A metal printer's door is locked by an upright bolt. A spring holds it down and a solenoid draws it up. This part sits on the bolt's upper end, where the spring presses on it and a sensor reads it. Heights count from that end, with the bolt locked.

- Bolt: 6 mm across, with an M3 thread in its end.
- Solenoid rod above: 5 mm across, ending in an M3 stud 9 mm long. At least 6 mm of the stud must engage in the bolt.
- Spring round the rod: 9 mm outside, 7.8 mm inside; 2.4 N locked, 4.0 N drawn.
- Sensor: face 8 mm across, 7 mm from the axis, centred 0.5 mm up; range 2 mm on any metal. It must see the part when locked, and lose it once the bolt has risen 6 mm.
- Surrounding bore: 14.5 mm.
- Dry cabinet air, up to 50 °C.
- 60 a year.

The sensor decides the diameter. The bolt's own flank is 7 − 3 = 4 mm from the sensor's face, beyond its 2 mm range. A 12 mm ring comes within 7 − 6 = 1 mm, and still clears the 14.5 mm bore by 1.25 mm. With the bolt drawn, the ring's underside is 6 mm up, 1.5 mm above the sensor's upper edge.

The ring is 3 mm thick, which leaves 9 − 3 = 6 mm of stud in the bolt. Its 3.2 mm hole passes the stud but neither the rod nor the bolt, so these two clamp it and it needs no fixing of its own. The spring rests wholly on the flat face.

I cut it by laser from mild steel plate, since the sensor reads any metal and 4 N is a trifling load. Tumbling takes off burrs that would keep it from lying flat. Zinc keeps off rust.

The part in build123d (millimetres):

```python
"""Bolt collar."""

from build123d import *

ADD = Mode.ADD
BOLT_THREAD = 3
BOLT_COLLAR = (12, 3)


def outline_on(plane, corners):
    """A polygon of corners (u, v) or (u, v, radius)."""
    with BuildSketch(plane) as sketch:
        Polygon(*[c[:2] for c in corners], align=None)
        for u, v, radius in (c for c in corners if len(c) == 3 and c[2]):
            fillet(sketch.vertices().sort_by_distance((u, v, 0))[0], radius)
    return sketch.sketch


def oblong(u, v, r=0):
    return [(u[0], v[0], r), (u[1], v[0], r), (u[1], v[1], r), (u[0], v[1], r)]


def turned(profile, mode=ADD):
    """Revolves corners (radius, z) about the z axis."""
    revolve(outline_on(Plane.XZ, profile), Axis.Z, mode=mode)


def make_ring(bore, outside, height):
    with BuildPart() as part:
        turned(oblong((bore / 2, outside / 2), (0, height)))
    return part.part


result = make_ring(BOLT_THREAD + 0.2, *BOLT_COLLAR)
```
